A lathe shows its name on the pillar left of the door, where people see it as they walk up. The pillar is painted 2 mm sheet, 285 wide between the machine's left edge and the door opening, and flat up to a crease 578 above the deck; behind it is the cutting room, full of oil mist, and in front of it operators pass and wipe the cover down. The plate carries no load but its own weight, and 300 are needed a year.

The plate is a flat bar of 50 x 6, cut to 253. On a pillar of 285 that leaves 19 mm to the machine's edge and 13 to the door opening. It sits just below the crease, on the flat part.

It is glued on. Screws would need holes into a room full of oil mist, and there is hardly anything to hold: 253 × 50 × 6 mm of aluminium weigh 0.2 kg, or 2 N on 12,650 mm² of glue.

All four front edges are milled to a radius of 5 with the same cutter, so sleeves and wiping cloths slide over them. That leaves 1 mm of upright edge against the pillar. The face stays flat for the lettering. The two ends need the radius as much as the long edges do: left square as sawn, each would stand 6 mm proud with a sharp edge, just where a sleeve or a wiping hand that moves sideways meets it.

A bar with rounded edges could also be extruded. But 300 plates use only 76 m a year, too little for a die of its own, while 6061 flat bar needs just a saw and a rounding cutter. The plate is painted blue.

CAD program (CadQuery, mm):

```python
"""Name plate, in its place on the machine.

x runs from the machine's left edge, y rearward from the pillar's face,
and z up from the floor, which lies 800 below the deck.
"""

import cadquery as cq

BADGE_EDGE = 5

result = (
    cq.Workplane("XY", origin=(19, -6, 1298))
    .box(272 - 19, 6, 1348 - 1298, centered=False)
    .edges("<Y")
    .fillet(BADGE_EDGE)
)
```
